We need the top cover for a palm-sized indoor quadcopter, 50,000 a year. Datum: craft centre on the floor, y to the tail, z up.

It sits between four duct lips, 45.5 mm circles centred at x, y = ±27, and mustn't cover them. It rests at z = 22 on four cross walls 18 mm from the centre. Its nose drops into a slot 8.3 mm wide, floor at z = 18.4, forward of y = -22.9.

It can hold on to two side walls at x = ±23.9, 0.95 mm thick, from z = 17 to 22, open below. The board reaches x = ±21.1.

Underneath, screw heads over the cross walls reach z = 23.5, power leads 26.1 near y = 16, and an antenna wire 30.3 near y = 5. Two 1.7 mm leads leave side by side at the tail, centred at z = 23.1.

It takes a 10 N thumb on top, comes off without tools, and stays below z = 36.

A thumb on top and a cover that snaps on and off call for a stiff, tough shell: ABS, injection moulded, with 0.95 mm walls and 1.5 degrees of draft round the rim.

The plan follows the four lips with a 0.1 mm gap, which leaves a wing on each side. The crown rises to 32.2 mm, so the antenna wire fits beneath. The rim steps down at the nose to its lower seat, and a notch 3.9 mm wide and 2.3 high lets the two leads out at the tail.

Under each wing tip hangs a hook 3.6 mm wide. Its barb reaches 0.8 mm under the side wall with 0.2 mm of play, and a finger from below presses it in. Bending alone over 5.2 mm, the hook would see 1.5 x 0.95 x 0.8 / 5.2² = 4.2% strain. That is high for ABS. The thin wing gives too, but repeated snapping has to be tested.

The part in FreeCAD (millimetres):

```python
"""Canopy."""

import math
import FreeCAD as App
import Part
from FreeCAD import Vector

SPACING = 54
HALF = SPACING / 2
DRAFT = 0.7
LEAN = math.tan(math.radians(DRAFT))
DUCT_LIP = 45.5
DECK = 22  # widest line of the lips, top of the bridges, seat of the canopy
NOSE_SEAT = 18.4
BRIDGE_X, BRIDGE_T, BRIDGE_BOTTOM = 23.9, 0.95, 17
CANOPY_WALL, CANOPY_GAP, CANOPY_DRAFT = 0.95, 0.1, 1.5
WING_TIP, WING_CORNER, TAIL_END, TAIL_CORNER, CREASE = 23.1, 2.4, 25.5, 1.4, 0.4
NOSE_DROP = (-23.8, -22.9)  # between these the rim climbs from the nose's seat to the deck
HOOK_W, HOOK_BARB, HOOK_RAMP, HOOK_PLAY, HOOK_LAND = 3.6, 0.8, 2.2, 0.2, 0.3
HOOK_CATCH = BRIDGE_BOTTOM - HOOK_PLAY
TAIL_NOTCH = (3.9, 2.3)  # for the power leads
CANOPY_ROWS = [  # y, crest z, crown edge x z, shoulder x z, foot x z, fullness of the flank
    (-25.6, 16.6, 2.5, 15.2, 3.6, 13.2, 3.9, 11.5, 0.6),
    (-25.4, 19.5, 2.5, 18.1, 3.6, 15.8, 3.9, 13.8, 0.6),
    (-24.8, 22.1, 2.6, 21.0, 3.7, 18.9, 3.95, 16.3, 0.6),
    (-23.3, 24.4, 2.7, 23.7, 3.9, 21.9, 4.2, 18.7, 0.6),
    (-21.0, 26.3, 2.9, 25.8, 4.5, 24.2, 5.3, 20.3, 0.6),
    (-18.0, 27.9, 3.3, 27.5, 5.3, 26.0, 6.9, 21.0, 0.6),
    (-14.5, 29.3, 3.8, 28.9, 6.2, 27.4, 9.4, 21.3, 0.55),
    (-11.0, 30.3, 4.5, 29.9, 7.1, 28.5, 13.4, 21.5, 0.45),
    (-8.0, 31.0, 5.2, 30.5, 7.8, 29.2, 18.4, 22.0, 0.35),
    (-5.0, 31.6, 5.9, 31.0, 8.4, 29.8, 23.6, 23.0, 0.27),
    (-2.5, 31.9, 6.4, 31.3, 8.7, 30.1, 25.4, 23.7, 0.22),
    (0.0, 32.1, 6.8, 31.4, 8.8, 30.3, 25.8, 23.9, 0.2),
    (2.5, 32.2, 7.0, 31.5, 8.8, 30.4, 25.4, 23.7, 0.22),
    (5.0, 32.1, 6.7, 31.5, 8.4, 30.4, 23.6, 23.0, 0.27),
    (8.0, 31.8, 5.7, 31.3, 7.3, 30.3, 18.4, 22.0, 0.35),
    (11.0, 31.3, 4.6, 30.9, 6.0, 30.0, 13.4, 21.5, 0.45),
    (14.5, 30.5, 3.6, 30.25, 4.7, 29.4, 9.4, 21.2, 0.55),
    (18.0, 29.5, 2.9, 29.35, 3.8, 28.6, 6.9, 21.0, 0.6),
    (22.0, 28.2, 2.5, 28.1, 3.3, 27.4, 5.3, 20.8, 0.6),
    (26.5, 26.6, 2.3, 26.5, 3.1, 25.8, 4.7, 20.7, 0.6)]
SKIRT_BOTTOM = 9  # the lofts run on below the rim


def across(p):
    return Vector(-p.x, p.y, p.z)


def bezier(points):
    curve = Part.BezierCurve()
    curve.setPoles(list(points))
    return curve.toShape()


def hanging(width, length, bottom):
    """A block that hangs from the deck and narrows downward."""
    top = length / 2
    low = top - (DECK - bottom) * LEAN
    points = [Vector(-width / 2, y, z) for y, z in ((-top, DECK), (top, DECK), (low, bottom), (-low, bottom), (-top, DECK))]
    return Part.Face(Part.makePolygon(points)).extrude(Vector(width, 0, 0))


def canopy_points(row):
    """Half a section's leading points: crest, crown edge, shoulder, the point that hollows the flank, and foot."""
    y, crest, crown_x, crown_z, shoulder_x, shoulder_z, foot_x, foot_z, full = row
    pull = (shoulder_x + 0.28 * (foot_x - shoulder_x), foot_z + full * (shoulder_z - foot_z))
    return [Vector(x, y, z) for x, z in ((0, crest), (crown_x, crown_z), (shoulder_x, shoulder_z), pull, (foot_x, foot_z))]


def arch(crest, side, bottom):
    """A closed section: an arc over the crest, the curves of one side, a drafted skirt, and their mirror image."""
    edge, foot = side[0][0], side[-1][-1]
    skirt = Vector(foot.x + (foot.z - bottom) * 2 * LEAN, foot.y, bottom)
    side = [*side, (foot, skirt)]
    crown = (across(edge), crest * 2 - Vector(0, edge.y, edge.z), edge)
    curves = [crown, *side, (skirt, across(skirt)), *([across(p) for p in curve[::-1]] for curve in side[::-1])]
    return Part.Wire([bezier(curve) for curve in curves])


def canopy_skin():
    """The outer body: a raised crown, and on each side a crease, a rounded shoulder and a hollow flank."""
    sections = []
    for crest, crown, shoulder, pull, foot in map(canopy_points, CANOPY_ROWS):
        crease = crown + Vector(CREASE, 0, -0.4 * (crown.z - shoulder.z))
        bulge = Vector(crease.x + 0.7 * (shoulder.x - crease.x), crease.y, crease.z - 0.15 * (crease.z - shoulder.z))
        sections.append(arch(crest, [(crown, crease), (crease, bulge, shoulder), (shoulder, pull, foot)], SKIRT_BOTTOM))
    return Part.makeLoft(sections, True, False, False, 8)


def canopy_room():
    """The hollow: the skin's sections moved in by one wall, square to the skin, without the creases."""
    grid = [(crest, (crown + shoulder * 2) / 3, pull, foot) for crest, crown, shoulder, pull, foot in map(canopy_points, CANOPY_ROWS)]
    sections = []
    for i, (crest, corner, pull, foot) in enumerate(grid):
        before, after = grid[max(i - 1, 0)], grid[min(i + 1, len(grid) - 1)]
        over, down = (corner - crest).normalize(), (pull - corner).normalize()
        ways = (Vector(1, 0, 0), over + down, down + (foot - pull).normalize(), foot - pull)
        walls = (1, 1.08 * 2 / (over + down).Length, 1.08, 1.05)
        inner = [point - way.cross(b - a).normalize() * (CANOPY_WALL * wall) for point, way, a, b, wall in zip(grid[i], ways, before, after, walls)]
        if crest.y < NOSE_DROP[1] or i == len(grid) - 1:  # the nose's sections and the last stay flat
            inner = [Vector(p.x, inner[0].y, p.z) for p in inner]
        sections.append(arch(inner[0], [inner[1:]], SKIRT_BOTTOM - 1))
    return Part.makeLoft(sections, True, False, False, 8)


def plan_wire(inset, z):
    """The outline between the four lips at one height, with rounded wing and tail corners."""
    lip, wing, tail = DUCT_LIP / 2 + CANOPY_GAP + inset, WING_CORNER - inset, TAIL_CORNER - inset
    # centres of the corner arcs, and the directions from them to the lip's centre
    wing_x, tail_y = WING_TIP - WING_CORNER, TAIL_END - TAIL_CORNER
    wing_y = HALF - math.sqrt((lip + wing) ** 2 - (HALF - wing_x) ** 2)
    tail_x = HALF - math.sqrt((lip + tail) ** 2 - (HALF - tail_y) ** 2)
    to_wing = math.atan2(HALF - wing_y, HALF - wing_x)
    to_tail = math.atan2(HALF - tail_y, HALF - tail_x)

    right = []
    for x, y, radius, start, end in (
            (HALF, -HALF, lip, math.pi, math.pi - to_wing),
            (wing_x, -wing_y, wing, -to_wing, 0),
            (wing_x, wing_y, wing, 0, to_wing),
            (HALF, HALF, lip, math.pi + to_wing, math.pi + to_tail),
            (tail_x, tail_y, tail, to_tail, math.pi / 2)):
        right.append([Vector(x + radius * math.cos(a), y + radius * math.sin(a), z) for a in (start, (start + end) / 2, end)])
    arcs = right + [[across(p) for p in arc[::-1]] for arc in right[::-1]]

    edges = []
    for arc, following in zip(arcs, arcs[1:] + arcs[:1]):
        edges.append(Part.Arc(*arc).toShape())
        if (following[0] - arc[2]).Length > 1e-4:
            edges.append(Part.LineSegment(arc[2], following[0]).toShape())
    return Part.Wire(edges)


def canopy_plan(inset):
    """The canopy's outline between the four lips, as a drafted prism."""
    drop, height = DECK - NOSE_SEAT + 1, 16
    slope = math.tan(math.radians(CANOPY_DRAFT))
    inset -= drop * slope
    return Part.makeLoft([plan_wire(inset, DECK - drop), plan_wire(inset + height * slope, DECK - drop + height)], True, True)


def under_canopy(reach=60):
    """All that lies below the canopy's rim."""
    outline = ((-reach, -10), (reach, -10), (reach, DECK), (NOSE_DROP[1], DECK), (NOSE_DROP[0], NOSE_SEAT), (-reach, NOSE_SEAT), (-reach, -10))
    return Part.Face(Part.makePolygon([Vector(-reach, y, z) for y, z in outline])).extrude(Vector(2 * reach, 0, 0))


def hook_face(z):
    return WING_TIP + (DECK - z) * math.tan(math.radians(CANOPY_DRAFT))


def hook():
    """The tab under the left wing's tip. Its barb catches beneath the side bridge, and is pressed in from below to let go."""
    end, tip = HOOK_CATCH - HOOK_LAND - HOOK_RAMP, BRIDGE_X - BRIDGE_T / 2 + (DECK - BRIDGE_BOTTOM) * LEAN + HOOK_BARB
    outline = ((hook_face(DECK), DECK), (hook_face(DECK) - CANOPY_WALL, DECK), (hook_face(end) - CANOPY_WALL, end), (hook_face(end) - 0.2, end),
               (tip, HOOK_CATCH - HOOK_LAND), (tip, HOOK_CATCH), (hook_face(HOOK_CATCH), HOOK_CATCH), (hook_face(DECK), DECK))
    tab = Part.Face(Part.makePolygon([Vector(x, -HOOK_W, z) for x, z in outline])).extrude(Vector(0, 2 * HOOK_W, 0))
    return tab.common(hanging(2 * SPACING, HOOK_W, end))


def tail_notch():
    width, height = TAIL_NOTCH
    notch = Part.makeBox(width, 3, 2 * height, Vector(-width / 2, TAIL_END - 2, DECK - height))
    return notch.makeFillet(0.8, [e for e in notch.Edges if e.BoundBox.YLength > 2])


def canopy_bodies():
    """The canopy as a full body, and the room in it."""
    return canopy_skin().common(canopy_plan(0)), canopy_room().common(canopy_plan(CANOPY_WALL))


def make_canopy():
    outer, room = canopy_bodies()
    canopy = outer.cut(under_canopy()).cut(room).cut(tail_notch())
    tab = hook()
    canopy = canopy.fuse([tab, tab.mirror(Vector(0, 0, 0), Vector(1, 0, 0))])
    return canopy.removeSplitter()


result = make_canopy()
Part.show(result)
```
